Please design the body of a 96-well cell culture plate, 2,000,000 a year. Datum: footprint centre, on the bench.

- Footprint 127.76 x 85.48 mm, R3.18; height 14.4.
- Wells 12 x 8, 9 mm pitch, centred; floor at least 30 mm², 300 µl with 2 mm bare wall. No light between wells.
- Well floors: one clear polystyrene film, 110 x 74 x 0.19, top face at 3.5. Seal every well to it; nothing lower within 111 x 75.
- Stacker ledge 2.41 ±0.38 high, 1.27 wide. Jaws 18 wide squeeze mid-long-sides, up to 6 high, with 20 N.
- Lid zone, above 7.9: 122.5 to 124.5 by 80.5 to 82.3. Mark the column 1 end.
- Identical plates nest, sliding 1.5 at most, films untouched.
- Spun at 1000 g on its outer edge; liquid and film add 204 N.
- At most 48 g. Sterilised by irradiation.

Sealing 96 wells to a polystyrene film without glue points to the same plastic, so I injection mould medical polystyrene onto the film. Carbon black stops the light.

Bores run from 6.58 mm at the floor to 6.96 at the mouth: 34 mm² and 392 µl. They stand as webbed tubes, since a solid block would be 5.8 mm thick between diagonal mouths and would sink. A 1.2 mm plate joins their feet and leaves at least 2.2 mm of fused land round each bore.

For the spin, 1.3 mm webs tie the tubes into a grid, and 20 ribs brace a hollow double border. Web and rib roots are rounded R0.45 against cracks.

The flange is 2.5 mm high, with 6.5 mm pads for the jaws. A step 1.3 mm up inside it rests on the next plate's rim and keeps the film 2 mm clear. Two 6 mm chamfers mark column 1. Bores and outside have 1° draft, tubes and ribs 0.5°.

The model, in build123d:

```python
"""Frame."""

from math import radians, tan
from build123d import *

FOOT_L, FOOT_W, FOOT_R = 127.76, 85.48, 3.18
FLANGE_H = 2.5
PAD_L, PAD_H = 21, 6.5  # gripper pads
HEIGHT = 14.4
BODY_L, BODY_W, BODY_R = 124.3, 82.1, 1.8  # at bench level, before draft
KEY = 6  # chamfers at A1 and H1
RIM_W, RIM_H = 0.8, 0.6
DECK_Z = HEIGHT - RIM_H
WINDOW_L, WINDOW_W, WINDOW_R = 109.6, 73.6, 0.8
DRAFT, RIB_DRAFT, SLOPE = 1, 0.5, 20
EDGE_R = 0.3
COLUMNS, ROWS, PITCH = 12, 8, 9
MOUTH_D, TUBE_D = 6.96, 8.2
FLOOR_D, DEPTH = 6.58, 10.9
FLOOR_Z = HEIGHT - DEPTH
WEB_T, TIE_T = 1.3, 0.7  # at deck level: webs from tube to tube, ties from tube to deck
WEB_R = 0.45  # blends them into the tubes and the inner wall, against cracks in a centrifuge
WEB_DROP = 1.2  # how far the webs stop below the rims
MOAT_CHAMFER = 0.3  # at the feet of tubes, webs and inner wall
FIELD_L, FIELD_W = (COLUMNS - 1) * PITCH, (ROWS - 1) * PITCH  # over the outer wells' centres
MARK_DEPTH = 0.1
EJECTOR_PITCH, SIDE_EJECTORS = 2 * PITCH, 5
SIDE_EJECTOR_D, SIDE_EJECTOR_Y, CORNER_EJECTOR_X = 2.5, 38.3, 52.5
END_EJECTOR_D, END_DECK_X = 3, 57.8
MOAT_EJECTOR_D = 3
PANEL_L, PANEL_W = 28, 4.5
WALL = 1.2  # outer and inner wall, ledges, deck and the closing plate between the wells' feet
FLANGE_WALL = 1.5  # leaves 0.4 a side over the body of the next plate in a stack
STEP_Z = FLANGE_H - WALL  # rests on the rim of the next plate in a stack
RIB_T = 0.8  # cross ribs in the hollow border
SIDE_RIBS, END_RIBS = (-4, -3, -2, 0, 2, 3, 4), (-2, 0, 2)  # in well pitches from the middle
RIB_R, RIB_FOOT_R = 0.45, 1.4  # blend their roots and feet into the walls, against cracks in a centrifuge
GATE_X, GATE_Y = EJECTOR_PITCH, (FOOT_W - FLANGE_WALL) / 2  # four gates in the flange's foot, each at a rib
GATE_RECESS_L, GATE_RECESS_H = 4, 0.1  # keeps a valve gate's mark off the standing face
PLATE_Z = FLOOR_Z + WALL
CEILING_Z = DECK_Z - WALL


def body_outline(inset=0, radius=BODY_R):
    """Plan of the body, with its two keyed corners."""
    with BuildSketch() as plan:
        Rectangle(BODY_L, BODY_W)
        chamfer(plan.vertices().group_by(Axis.X)[0], KEY)
        fillet(plan.vertices(), radius)
        if inset:
            offset(amount=-inset)
    return plan.sketch


def tube_radius(z):
    return TUBE_D / 2 + (HEIGHT - z) * tan(radians(RIB_DRAFT))


def well_places():
    return GridLocations(PITCH, PITCH, COLUMNS, ROWS)


def moat_places():
    return GridLocations(PITCH, PITCH, COLUMNS - 1, ROWS - 1)


def gate_places():
    return GridLocations(2 * GATE_X, 2 * GATE_Y, 2, 2)


def deck_ejectors():
    with BuildSketch() as marks:
        with GridLocations(EJECTOR_PITCH, 2 * SIDE_EJECTOR_Y, SIDE_EJECTORS, 2):
            Circle(SIDE_EJECTOR_D / 2)
        with GridLocations(2 * CORNER_EJECTOR_X, 2 * SIDE_EJECTOR_Y, 2, 2):
            Circle(SIDE_EJECTOR_D / 2)
        with GridLocations(2 * END_DECK_X, 2 * EJECTOR_PITCH, 2, 2):
            Circle(END_EJECTOR_D / 2)
    return marks.sketch


def moat_ejectors():
    """One between every four wells."""
    with BuildSketch() as marks, moat_places():
        Circle(MOAT_EJECTOR_D / 2)
    return marks.sketch


def border_pockets():
    """The hollow border and pads, parted by the inner wall and the cross ribs."""
    with BuildPart() as pockets:
        with BuildSketch():
            Rectangle(PAD_L - 2 * WALL, FOOT_W - 2 * FLANGE_WALL)
        extrude(amount=PAD_H - WALL, taper=DRAFT)
        fillet(pockets.edges().group_by(Axis.Z)[-1], WALL / 2)
        extrude(body_outline(WALL), amount=CEILING_Z, taper=DRAFT)
        with BuildSketch(Plane.XY.offset(DECK_Z)):
            RectangleRounded(WINDOW_L + 2 * WALL, WINDOW_W + 2 * WALL, WINDOW_R + WALL)
        extrude(amount=-DECK_Z, taper=RIB_DRAFT, mode=Mode.SUBTRACT)
        roots = []
        for plane, ribs in ((Plane.XZ, SIDE_RIBS), (Plane.YZ, END_RIBS)):
            with BuildSketch(plane), Locations([(rib * PITCH, CEILING_Z / 2) for rib in ribs]):
                Trapezoid(RIB_T, CEILING_Z, 90 - RIB_DRAFT, rotation=180)
            extrude(amount=FOOT_L / 2, both=True, mode=Mode.SUBTRACT)
            roots += pockets.edges(Select.NEW).filter_by(Axis.Z, tolerance=2 * DRAFT)
        fillet(roots, RIB_R)
        fillet(pockets.edges().group_by(Axis.Z)[-1], EDGE_R)
    return pockets.part


def underside():
    """The room under the frame: stacking recess, hollow border and gate recesses."""
    with BuildPart() as room:
        # Up to the well floors; its rounded edge sweeps the feet of the cross ribs into the outer wall
        extrude(body_outline(WALL, radius=WALL + 2 * RIB_FOOT_R), amount=FLOOR_Z, taper=DRAFT)
        fillet(room.edges().group_by(Axis.Z)[-1], RIB_FOOT_R)
        with BuildPart() as recess:
            with BuildSketch():
                RectangleRounded(FOOT_L - 2 * FLANGE_WALL, FOOT_W - 2 * FLANGE_WALL, FOOT_R - FLANGE_WALL)
            extrude(amount=STEP_Z, taper=DRAFT)
            fillet(recess.edges().group_by(Axis.Z)[-1], EDGE_R)
        add(border_pockets())

        with BuildSketch(), gate_places():
            Rectangle(GATE_RECESS_L, 2 * FLANGE_WALL)
        extrude(amount=GATE_RECESS_H, taper=SLOPE)
    return room.part


def moat(outline):
    with BuildPart() as gap:
        extrude(outline, amount=PLATE_Z - DECK_Z)
        draft(gap.faces().sort_by(Axis.Z)[1:-1], Plane.XY.offset(DECK_Z), -RIB_DRAFT)
        fillet(gap.edges().filter_by_position(Axis.Z, PLATE_Z + WALL, CEILING_Z), WEB_R)
        chamfer(gap.edges().group_by(Axis.Z)[0], MOAT_CHAMFER)
    return gap.part


def moats():
    """The gaps between tubes, webs and inner wall, from the deck down to the closing plate."""
    with BuildSketch(Plane.XY.offset(DECK_Z)) as plan:
        RectangleRounded(WINDOW_L, WINDOW_W, WINDOW_R)
        for thickness, length, width in ((TIE_T, WINDOW_L, WINDOW_W), (WEB_T, FIELD_L, FIELD_W)):
            with GridLocations(PITCH, 0, COLUMNS, 1):
                Rectangle(thickness, width, mode=Mode.SUBTRACT)
            with GridLocations(0, PITCH, 1, ROWS):
                Rectangle(length, thickness, mode=Mode.SUBTRACT)
        with well_places():
            Circle(tube_radius(DECK_Z), mode=Mode.SUBTRACT)
    corners, sides, inner = plan.sketch.faces().group_by(SortBy.AREA, tol_digits=2)
    middle = moat(inner.sort_by_distance((0, 0, DECK_Z))[0])
    return [place * middle for place in moat_places()] + [moat(outline) for outline in corners + sides]


with BuildPart() as frame:
    # Flange, gripper pads and body
    with BuildSketch():
        RectangleRounded(FOOT_L, FOOT_W, FOOT_R)
    extrude(amount=FLANGE_H, taper=DRAFT)
    fillet(frame.edges().group_by(Axis.Z)[-1], EDGE_R)
    with BuildSketch():
        Rectangle(PAD_L, FOOT_W)
    extrude(amount=PAD_H, taper=DRAFT)
    fillet(frame.edges().group_by(Axis.Z)[-1], EDGE_R)
    extrude(body_outline(), amount=HEIGHT, taper=DRAFT)
    fillet(frame.edges().group_by(Axis.Z)[-1], EDGE_R)
    add(underside(), mode=Mode.SUBTRACT)

    # Deck inside a low rim, with its ejector marks and the blank name panel
    with BuildSketch(Plane.XY.offset(HEIGHT)):
        add(body_outline(RIM_W + HEIGHT * tan(radians(DRAFT))))
    extrude(amount=-RIM_H, taper=SLOPE, mode=Mode.SUBTRACT)
    with BuildSketch(Plane.XY.offset(DECK_Z)):
        add(deck_ejectors())
        with Locations((END_DECK_X, 0)):
            Rectangle(PANEL_W, PANEL_L)
    extrude(amount=-MARK_DEPTH, mode=Mode.SUBTRACT)

    # Moats, which leave the tubes, the ties and the lower webs standing
    with BuildSketch(Plane.XY.offset(DECK_Z)):
        Rectangle(FIELD_L + 2 * WEB_T, FIELD_W + 2 * WEB_T)
    extrude(amount=HEIGHT - WEB_DROP - DECK_Z, mode=Mode.SUBTRACT)
    add(moats(), mode=Mode.SUBTRACT)
    with BuildSketch(Plane.XY.offset(PLATE_Z)):
        add(moat_ejectors())
    extrude(amount=-MARK_DEPTH, mode=Mode.SUBTRACT)

    # Chimney wells, open right through: the film is their floor
    with Locations((0, 0, HEIGHT - WEB_DROP / 2)), well_places():
        Cone(tube_radius(HEIGHT - WEB_DROP), TUBE_D / 2, WEB_DROP)
    with Locations((0, 0, FLOOR_Z + DEPTH / 2)), well_places():
        Cone(FLOOR_D / 2, MOUTH_D / 2, DEPTH, mode=Mode.SUBTRACT)

result = frame.part
```
